- Closes the open face of a sensor housing against powder and lets near-infrared beams through.
- The housing is 60 mm wide; its opening is 366 x 44 mm, centred. Threads for M3 screws lie at x = -157.5, -22.5 and 157.5 mm from the centre, y = ±26 mm.
- Room: the housing's face lies between two plates 380 mm apart. One version is pulled out endways through a slot 68 mm wide.
- Beams cross anywhere along the middle of the opening, so nothing there may shade them.
- Load: only wiping with a damp cloth and mild detergent.
- 80 a year, two in each machine.

Near-infrared passes well through clear acrylic, and a flat sheet bends no beams. So the part is one plain 3 mm pane with all its holes outside the opening.

It measures 378 x 62 mm. That leaves 1 mm to the plate at each end and 3 mm to the slot at each side, and covers the housing's rim by 6 mm at the ends. Along the sides it stands 1 mm past the housing.

Six 3.4 mm holes take the M3 screws. Their edges are 3.3 mm from the pane's edge, about as much as the sheet is thick. Laser cutting makes outline and holes in one pass and leaves a smooth edge. The corners have a 2 mm radius.

The model, in build123d:

```python
"""Sensor window."""

from build123d import *

Z = Vector(0, 0, 1)
BOTH = (-1, 1)
STANDING = (Align.CENTER, Align.CENTER, Align.MIN)
CLEAR = {3: 3.4, 4: 4.5, 5: 5.5, 6: 6.6, 8: 9, 10: 11}
LANES, LANE_PITCH = 8, 45
LANE_X = [(k - (LANES - 1) / 2) * LANE_PITCH for k in range(LANES)]
BAR_W = 60
WINDOW_L, WINDOW_T = 378, 3
WINDOW_SCREWS = [(LANE_X[k], 26 * s) for k in (0, 3, 7) for s in BOTH]


def facing(point, way):
    return Location(Plane(origin=point, z_dir=way))


def outline(points):
    """A polygon; a third number rounds that corner."""
    with BuildSketch() as sketch:
        Polygon(*[p[:2] for p in points], align=None)
        for radius in {p[2] for p in points if len(p) > 2}:
            corners = [Vector(p[:2]) for p in points if p[2:] == (radius,)]
            fillet([v for v in sketch.vertices() if any((Vector(v) - c).length < 1e-4 for c in corners)], radius)
    return sketch.sketch


def oblong(x0, x1, y0, y1, radius=0):
    return outline([p + (radius,) * bool(radius) for p in ((x0, y0), (x1, y0), (x1, y1), (x0, y1))])


def block(x0, x1, y0, y1, z0, z1, radius=0, mode=Mode.ADD):
    extrude(Pos(Z=z0) * oblong(x0, x1, y0, y1, radius), z1 - z0, dir=Z, mode=mode)


def boss(points, way, d, length, mode=Mode.ADD):
    with Locations(*[facing(p, way) for p in points]):
        Cylinder(d / 2, length, align=STANDING, mode=mode)


def drill(points, way, d, depth):
    boss(points, way, d, depth, Mode.SUBTRACT)


with BuildPart() as part:
    block(-WINDOW_L / 2, WINDOW_L / 2, -BAR_W / 2 - 1, BAR_W / 2 + 1, 0, WINDOW_T, 2)
    drill(WINDOW_SCREWS, Z, CLEAR[3], WINDOW_T)

result = part.part
```
